- It shows a robot arm's status as a ring of light round a push button.
- Datum: the top of the rubber pad on which it stands, z = 0.
- Two lamps shine up through 3 mm windows in the pad, 17 mm to either side of the centre.
- Inside it: a rubber button, 29 mm across at the foot, with its edge at z = 6.5 and its top at 7.5. The button must move freely and be pressed first.
- Outside it: a plate with a 38.6 mm opening, widening slightly upward, its edge at z = 4.
- The light should be seen from the side as well as from above.
- Touched by hands, wiped clean. 600 a year.

I make it of opal acrylic, and it needs twelve lamps under it, where the brief has two. Clear acrylic over two lamps shows two bright patches and not a ring. Light that enters through the flat foot stays within 42° of upright, so in 6 mm of height nearly all of it leaves within 7 mm to either side of a lamp, which lights at most 28 mm of the 107 mm round. Opal acrylic scatters the light sideways, but not far enough for two lamps. So the pad and the lamps' board must change before the ring is made: I ask their designers for twelve lamps and 3 mm windows instead of two, 8.9 mm apart on the same 17 mm radius. No place round the ring is then more than 4.5 mm from a lamp, though it stays a little brighter over each.

At 600 a year a ring this plain doesn't earn a mould, so I turn it from tube.

The bore is 29.6 mm, which leaves the button 0.3 mm all round. The outside is 38.2 mm, 0.2 mm clear of the plate. The wall between them is 4.3 mm, and the lamps, at 17 mm radius, sit in its middle.

It is 6 mm high, so it ends 0.5 mm below the button's edge and a finger meets the rubber first. The outer wall stands 0.5 mm above the plate, and from there a bevel rises inward to the top. That sloping face is what can be seen from the side. The flat foot is bonded to the pad.

The model, in CadQuery:

```python
"""Light ring, of opal acrylic. Its foot, which is z = 0 in the brief, lies at z = 85 here."""

import cadquery as cq

KEY_TOP = 85
crown = 89
collar, button, top = 19, 14.5, 92.5

inner, outer = button + 0.3, collar + 0.1
profile = [
    (inner, KEY_TOP),
    (outer, KEY_TOP),
    (outer, crown + 0.5),
    (inner + 1.2, top - 1.5),
    (inner, top - 1.5),
]

result = cq.Workplane("XZ").polyline(profile).close().revolve(360, (0, 0, 0), (0, 1, 0))
```
